Power leads rise out of a servo motor and must turn forward into a socket; this box covers the turn. Datum: centre of its underside, x across, y forward.

- Base below: 70 mm square, window 32 x 42, four M4 screws on a 58 square, flat gasket.
- Power socket facing forward: seat at y 33, centre 28 high, 47 mm square flange, 31 hole, four M3 on a 36 square, reaching 5.4 in.
- Lid for reaching the socket's contacts: 50 x 49.5, on a seat that rises forward at 42°, its middle at y −4.4, height 35.2. Hatch 27 x 32, R5. Two M3 at x ±20.5, reaching 4.3 in.
- An earth lug, screwed up from below with M4 at x −17, y −14, height 11, on bare metal.
- At most 75 high. Fitters pull on the plug; coolant mist outside. 3000 a year.

A hollow box with slopes, bosses and a foot would be slow to mill, so it is die-cast in A380. The room inside opens downward and takes one drafted core. Walls are 3.5 mm and the foot is 4.5. The foot, socket face and lid seat are machined flat for their gaskets.

The box is 53 high. Toward the socket the room narrows to a throat 28 wide inside a 46 waist. That leaves 9 mm of solid metal on each side for the socket's M3 threads, which stay blind.

The hatch is cut through the sloping seat, so fingers or pliers from above and behind reach the contacts. Bosses under the seat hold the lid's screws. The earth screw has its own boss on a web from the side wall. Its hole is cored 3 mm, then drilled 3.3 and tapped, and the 9 mm spot face is cut bare. The back leans forward by 9°.

The part in FreeCAD (millimetres):

```python
"""Connector housing."""

import math
import FreeCAD as App
import Part
from FreeCAD import Vector

CLEAR = {2.5: 2.7, 3: 3.4, 4: 4.5, 5: 5.5, 6: 6.6, 10: 11}
PITCH = {2.5: 0.45, 3: 0.5, 4: 0.7, 5: 0.8, 6: 1, 8: 1.25}
DIE_DRAFT = 1
SPOT_DEEP = 0.3
FOOT_W = 68
FOOT_T = 4.5
FOOT_CORNER = 3
FOOT_SCREWS = 58
FOOT_SCREW = 4
HOUSING_W, HOUSING_H, HOUSING_BACK, HOUSING_FRONT, HOUSING_LEAN, HOUSING_EDGE, HOUSING_BLEND = 51.5, 53, 27, 25.5, 9, 4, 1
HOUSING_WAIST_W, HOUSING_FACE_W, HOUSING_FACE_AT, HOUSING_FACE_T, DIMPLE_D, DIMPLE_AT = 46, 49, 33, 4.5, 6, 19
HOUSING_BEVEL = 2
BRIDGE_W = 10
BRIDGE_END = 32
FOOT_EDGE = 0.8
HOUSING_WALL, HOUSING_THROAT_W, HOUSING_BOSS_D, HOUSING_BOSS_L = 3.5, 28, 6.5, 9
BOND_AT = (-17, -14)
BOND_Z = 11
BOND_SPOT_D = 9
BOND_SCREW = 4
BOND_THREAD_DEEP = 8.6
BOND_BOSS_D, BOND_WEB, BOND_CORE_D, BOND_CORE_DEEP = 8, 3, 3, 10
SLOPE, SLOPE_Y, SLOPE_Z = 42, -4.4, 35.2  # the lid's seat: its angle, and its middle
HATCH_W = 27
HATCH_L = 32
HATCH_R = 5
HOOD_SCREWS = 41
HOOD_SCREW = 3
HOOD_THREAD_DEEP = 5.5
POWER_Z = 28
POWER_SCREWS = 36
POWER_SCREW = 3
POWER_HOLE = 31
POWER_THREAD_DEEP = 6.5


def tan(degrees):
    return math.tan(math.radians(degrees))


def corners(width, length):
    return [(x * width / 2, y * length / 2) for x, y in ((1, 1), (-1, 1), (-1, -1), (1, -1))]


def rounded_rectangle(width, length, radius, z=0):
    """A closed wire round the origin, at height z."""
    arcs = [
        Part.makeCircle(radius, Vector(x, y, z), Vector(0, 0, 1), 90 * i, 90 * i + 90)
        for i, (x, y) in enumerate(corners(width - 2 * radius, length - 2 * radius))
    ]
    edges = []
    for i, arc in enumerate(arcs):
        following = arcs[(i + 1) % 4]
        edges += [arc, Part.makeLine(arc.Vertexes[-1].Point, following.Vertexes[0].Point)]
    return Part.Wire(edges)


def above(seat, offset=0):
    """All the room on the upper side of a seat, from the offset on."""
    size = 4 * FOOT_W
    box = Part.makeBox(size, size, size, Vector(-size / 2, -size / 2, offset))
    return box.transformed(seat.toMatrix())


def tap_drill_depth(size, depth):
    return depth + 2.5 * PITCH[size]


def tapped_hole(size, depth):
    """The room of a blind thread, from z = 0 down, with the tap drill's end."""
    r, deep = (size - PITCH[size]) / 2, tap_drill_depth(size, depth)
    down = Vector(0, 0, -1)
    thread = Part.makeCylinder(size / 2, depth, Vector(0, 0, 0), down)
    drill = Part.makeCylinder(r, deep, Vector(0, 0, 0), down)
    end = Part.makeCone(r, 0, r * tan(20), Vector(0, 0, -deep), down)
    return thread.multiFuse([drill, end]).removeSplitter()


FOOT_HOLES = corners(FOOT_SCREWS, FOOT_SCREWS)
POWER_HOLES = corners(POWER_SCREWS, POWER_SCREWS)
HOOD_HOLES = [(side * HOOD_SCREWS / 2, 0) for side in (1, -1)]
HOOD_SEAT = App.Placement(Vector(0, SLOPE_Y, SLOPE_Z), App.Rotation(Vector(1, 0, 0), SLOPE))
BOND_SEAT = App.Placement(Vector(*BOND_AT, BOND_Z), App.Rotation(Vector(0, 1, 0), 180))
POWER_FACE = App.Placement(Vector(0, HOUSING_FACE_AT, POWER_Z), App.Rotation(Vector(1, 0, 0), -90))


def drafted(width, back, front, height, draft):
    """A block from y = back to front, its four sides leaning inward by the draft."""
    inset = height * tan(draft)
    wedge = Part.makeWedge(
        -width / 2, 0, -front, -front + inset, -width / 2 + inset,
        width / 2, height, -back, -back - inset, width / 2 - inset,
    )
    return wedge.rotated(Vector(0, 0, 0), Vector(1, 0, 0), 90)


def housing_block(width, back, front, height, corner):
    """A drafted block of the connector housing, from y = back to front."""
    block = drafted(width, back, front, height, DIE_DRAFT)
    edges = [e for e in block.Edges if abs(e.CenterOfMass.z - height) < 1e-3 and abs(e.CenterOfMass.x) > 1]
    return block.makeFillet(corner, edges)


def leaning(block, back, corner):
    """The block with its back leaning forward from y = back, and rounded at the sides."""
    lean = App.Placement(Vector(0, back, 0), App.Rotation(Vector(1, 0, 0), 90 - HOUSING_LEAN))
    part = block.cut(above(lean))
    # the top of the back lies well above the lid's seat, and goes before the rounding
    part = part.cut(above(HOOD_SEAT, HOUSING_WALL))
    back_face = min(part.Faces, key=lambda f: f.CenterOfMass.y)
    return part.makeFillet(corner, [e for e in back_face.Edges if abs(e.CenterOfMass.x) > 10])


def housing_casting(stock=0):
    """The connector housing as it leaves the die, less the stock under its foot. The lid's seat carries the stock given, here none, and the socket's face up to 1.5."""
    roof, inside = HOUSING_H - HOUSING_WALL, HOUSING_FRONT - HOUSING_WALL
    room = leaning(housing_block(HOUSING_W - 2 * HOUSING_WALL, -FOOT_W, inside, roof, 1.5), HOUSING_WALL - HOUSING_BACK, 1.5)
    room = room.fuse(housing_block(HOUSING_THROAT_W, 0, HOUSING_FACE_AT - HOUSING_FACE_T, roof - 1.5, 3)).removeSplitter()
    room = room.cut(above(HOOD_SEAT, -HOUSING_WALL))
    for x, _ in HOOD_HOLES:
        room = room.cut(Part.makeCone(
            HOUSING_BOSS_D / 2, HOUSING_BOSS_D / 2 + 0.8, 2 * HOUSING_BOSS_L,
            Vector(x, SLOPE_Y + 3, SLOPE_Z - HOUSING_BOSS_L),
        ))
    # the earth screw's boss, on a web from the wall
    bond_foot = Vector(*BOND_AT, BOND_Z - SPOT_DEEP)
    rise = SLOPE_Z - BOND_Z
    boss = Part.makeCone(BOND_BOSS_D / 2, BOND_BOSS_D / 2 + rise * tan(1.5), rise, bond_foot)
    web = drafted(BOND_BOSS_D, -BOND_WEB / 2, BOND_WEB / 2, rise, -1.5)
    web = web.translated(bond_foot + Vector(-BOND_BOSS_D / 2, 0, 0))
    room = room.cut(boss.fuse(web))
    room = room.fuse(Part.makeCone(BOND_CORE_D / 2, BOND_CORE_D / 2 - 0.3, BOND_CORE_DEEP, bond_foot)).removeSplitter()

    inset = FOOT_T * tan(2)
    foot = Part.makeLoft([
        rounded_rectangle(FOOT_W, FOOT_W, FOOT_CORNER),
        rounded_rectangle(FOOT_W - 2 * inset, FOOT_W - 2 * inset, FOOT_CORNER - inset, FOOT_T),
    ], True, True)
    foot = foot.makeFillet(FOOT_EDGE, [e for e in foot.Edges if abs(e.CenterOfMass.z - FOOT_T) < 1e-3])

    casting = leaning(housing_block(HOUSING_W, -FOOT_W, HOUSING_FRONT, HOUSING_H, HOUSING_EDGE), -HOUSING_BACK, HOUSING_EDGE)
    front_face = max(casting.Faces, key=lambda f: f.CenterOfMass.y)
    casting = casting.makeChamfer(HOUSING_BEVEL, [e for e in front_face.Edges if e.CenterOfMass.z > 1])
    casting = casting.multiFuse([
        housing_block(BRIDGE_W, DIMPLE_AT, BRIDGE_END, HOUSING_H, HOUSING_BLEND),
        housing_block(HOUSING_WAIST_W, 0, HOUSING_FACE_AT, HOUSING_H - 1.5, HOUSING_EDGE),
        housing_block(HOUSING_FACE_W, HOUSING_FACE_AT - HOUSING_FACE_T - 1, HOUSING_FACE_AT + 1.5, HOUSING_H - 0.5, HOUSING_EDGE),
    ]).removeSplitter()
    casting = casting.cut(above(HOOD_SEAT, stock))
    casting = casting.fuse(foot).removeSplitter()
    casting = casting.makeFillet(HOUSING_BLEND, [
        e for e in casting.Edges
        if abs(e.CenterOfMass.z - FOOT_T) < 1e-3
        and abs(e.CenterOfMass.x) < HOUSING_W / 2 + 1
        and -HOUSING_BACK - 1 < e.CenterOfMass.y < HOUSING_FRONT - HOUSING_BEVEL
    ])
    casting = casting.cut(Part.makeCone(DIMPLE_D / 2 - 0.2, DIMPLE_D / 2, 0.5, Vector(0, DIMPLE_AT, HOUSING_H - 0.5)))
    return casting.cut(room)


housing = housing_casting()

housing = housing.cut(Part.makeBox(2 * FOOT_W, 5, 2 * HOUSING_H, Vector(-FOOT_W, HOUSING_FACE_AT, POWER_Z - HOUSING_H)))
housing = housing.cut(Part.makeCylinder(POWER_HOLE / 2, HOUSING_FACE_T + 3, POWER_FACE.Base, Vector(0, -1, 0)))
for x, y in POWER_HOLES:
    hole = tapped_hole(POWER_SCREW, POWER_THREAD_DEEP).translated(Vector(x, y, 0))
    housing = housing.cut(hole.transformed(POWER_FACE.toMatrix()))

hatch = Part.Face(rounded_rectangle(HATCH_W, HATCH_L, HATCH_R)).extrude(Vector(0, 0, -HOUSING_WALL - 0.5))
housing = housing.cut(hatch.transformed(HOOD_SEAT.toMatrix()))
for x, y in HOOD_HOLES:
    hole = tapped_hole(HOOD_SCREW, HOOD_THREAD_DEEP).translated(Vector(x, y, 0))
    housing = housing.cut(hole.transformed(HOOD_SEAT.toMatrix()))

for x, y in FOOT_HOLES:
    housing = housing.cut(Part.makeCylinder(CLEAR[FOOT_SCREW] / 2, FOOT_W, Vector(x, y, 0)))

spot = Part.makeCylinder(BOND_SPOT_D / 2, 2 * SPOT_DEEP)
housing = housing.cut(spot.transformed(BOND_SEAT.toMatrix()))
housing = housing.cut(tapped_hole(BOND_SCREW, BOND_THREAD_DEEP).transformed(BOND_SEAT.toMatrix()))

result = housing.removeSplitter()
Part.show(result)
```
